One phase of an alternator stator has 20 coils in series. This is the common one, 34,000 a year; it lies in the row nearest the rotor.

- Each turn adds 0.47 V to the phase at rated speed; a coil must add 7 V at no load. It carries 7.9 A, at no more than 4 A/mm².
- It links two slots 17.14° apart in a core 90 mm long with a bore radius of 120 mm. Each slot is shared with the next coil of the phase.
- Lined, a slot offers 139 mm² between radii 123.5 and 144.75 mm. Copper may fill half of it.
- Wire goes in by hand through a 3 mm mouth, lined on both sides with 0.25 mm film.
- Outside the core, stay at least 3 mm behind the bore, so that the wedges that close the slots can slide in from the end, and within 40 mm of the core's faces. The other phases are already laid and pushed outwards.

Seven volts at 0.47 V a turn needs 15 turns. Two 1.2 mm copper strands in hand give 2.26 mm² and 3.5 A/mm², and bend more easily than one thick wire. Two coils put 67.9 mm² into a slot, 49% of its lined space.

The slot is split at radius 134.5 mm into two nearly equal halves. One side of the coil takes the half near the bore, the other the bottom half of its second slot. Each coil can thus start where the last one ends, all the way round.

Both sides run straight for 5 mm beyond the core before the bundle arches over. The arch keeps over 3 mm behind the bore and rises about 36 mm; the lower end mirrors the upper. The coil is wound on a collapsing former, in one chain with its neighbours, so no joints are needed between them.

The part in CadQuery (millimetres):

```python
"""Inner coil."""

from math import comb, cos, radians, sin, tan
import cadquery as cq

BORE_D = 240
STACK = 90
SLOTS = 63
SLOT_DEPTH = 25
TOOTH = 6
FILM = 0.25
FOLD_R = 0.75
FLAP_GAP = 0.02
LINER_OUT, FLARE, LEAN, COLLAR_R = 9, 2, 1, 3.5  # its ends spread sideways, lean back from the wedge and grow round
WEDGE_T = 2.5
WEDGE_SUNK = 0.5
SPAN = 3
LAYER_R, SIDE_OUT = 134.5, 5  # where a slot's two coil sides meet, and how far they run on straight
SKIN_WIRES, WIRE_RISE, SECTIONS = 20, 0.4, 29  # the loose wires of a bundle lie evenly side by side
FRONT_R, BACK_R = 129, 139.5
LEAVES, ENTERS = (FRONT_R, 0, SIDE_OUT, 9.5, 8, 0), (BACK_R, 0, SIDE_OUT, 9, 9, 0)
INNER_TURN = ((FRONT_R, 0, 20, 5, 13, 70), (120, 3.5, 14, 3, 12, -45), (133, 8, 45, 12, 18, -40),
              (134, -1.5, 25, 16, 15, 0), (113, 1.5, 29, 1, 13, 10), (BACK_R, 0, 22, 6, 17, -30))
PITCH = 360 / SLOTS
HALF = radians(PITCH / 2)
WEDGE_R = BORE_D / 2 + WEDGE_SUNK
FLAP_R = WEDGE_R + WEDGE_T
WIRE_R = FLAP_R + 2 * FILM + FLAP_GAP
BOTTOM_R = BORE_D / 2 + SLOT_DEPTH


def flank(x, inset=0):
    """Half the slot's width at x, between parallel-sided teeth."""
    return x * tan(HALF) - (TOOTH / 2 + inset) / cos(HALF)


def slot_bottom(inset=0, flare=0):
    """Three points of the slot's round bottom."""
    y = flank(BOTTOM_R - inset, inset - flare) * (1 - sin(HALF))
    x = BOTTOM_R - inset - y * (1 + sin(HALF)) / cos(HALF)
    return (x, -y), (BOTTOM_R - inset, 0), (x, y)


def coil_side(half):
    """The wire in the front (half < 0) or back (half > 0) half of a lined slot."""
    end, out = STACK / 2 + SIDE_OUT, SIDE_OUT / LINER_OUT
    sections = []
    for z, spread in ((-end, out), (-STACK / 2, 0), (STACK / 2, 0), (end, out)):
        x, bottom = WIRE_R + spread * LEAN, slot_bottom(FILM, spread * FLARE)
        y = flank(x, FILM - spread * FLARE)
        # the round corners start this far from the sharp ones
        trim = (FOLD_R + spread * (COLLAR_R - FOLD_R)) * (1 - sin(HALF)) / cos(HALF)
        fold_x, fold_y = x + trim * cos(HALF), y + trim * sin(HALF)
        sections.append(
            cq.Workplane("XY", origin=(0, 0, z))
            .moveTo(*bottom[2])
            .lineTo(fold_x, fold_y)
            .tangentArcPoint((x, y - trim), relative=False)
            .lineTo(x, trim - y)
            .tangentArcPoint((fold_x, -fold_y), relative=False)
            .lineTo(*bottom[0])
            .threePointArc(bottom[1], bottom[2])
            .close()
            .val()
        )
    side = cq.Workplane(obj=cq.Solid.makeLoft(sections, True))
    keep = cq.Workplane("YZ", origin=(LAYER_R, 0, 0)).rect(STACK, 3 * STACK).extrude(half)
    return side.intersect(keep).solids().val()


def bezier(points, t):
    """The bundle at t of its way: its centre, width, depth and roll."""
    n = len(points) - 1
    weights = [comb(n, k) * t ** k * (1 - t) ** (n - k) for k in range(n + 1)]
    r, angle, z, *bundle = (sum(w * v for w, v in zip(weights, column)) for column in zip(*points))
    return cq.Vector(r * cos(radians(angle)), -r * sin(radians(angle)), STACK / 2 + z), *bundle


def turn_points(shape, span):
    """The Bezier points of an end turn over so many slot pitches."""
    points = [list(point) for point in (LEAVES, *shape, ENTERS)]
    for point in points[len(points) // 2:]:
        point[1] += span * PITCH
    return points


def end_turn(shape, span):
    """A bundle of round wires that arches from slot to slot."""
    points, across = turn_points(shape, span), cq.Vector(1, 0, 0)
    sections = []
    for t in (k / (SECTIONS - 1) for k in range(SECTIONS)):
        centre, width, depth, roll = bezier(points, t)
        way = (bezier(points, t + 1e-6)[0] - bezier(points, t - 1e-6)[0]).normalized()
        across = way.cross(across).cross(way)
        rim = cq.Edge.makeEllipse(width / 2 - WIRE_RISE, depth / 2 - WIRE_RISE)
        rim = rim.rotate(cq.Vector(0, 0, 0), cq.Vector(0, 0, 1), roll)
        gaps = [rim.positionAt((k / SKIN_WIRES - roll / 360) % 1).toTuple()[:2] for k in range(SKIN_WIRES)]
        section = cq.Workplane(cq.Plane(centre, across, way)).moveTo(*gaps[0])
        for gap in gaps[1:] + gaps[:1]:
            section = section.sagittaArc(gap, -WIRE_RISE)
        sections.append(section.close().val())
    return cq.Solid.makeLoft(sections)


shape = INNER_TURN
span = SPAN

front = coil_side(-SLOT_DEPTH)
back = coil_side(SLOT_DEPTH).rotate(cq.Vector(0, 0, 0), cq.Vector(0, 0, 1), -span * PITCH)
upper = end_turn(shape, span)
loop = front.fuse(upper, back, upper.mirror("XY"), glue=True).clean()

result = cq.Workplane(obj=loop)
```
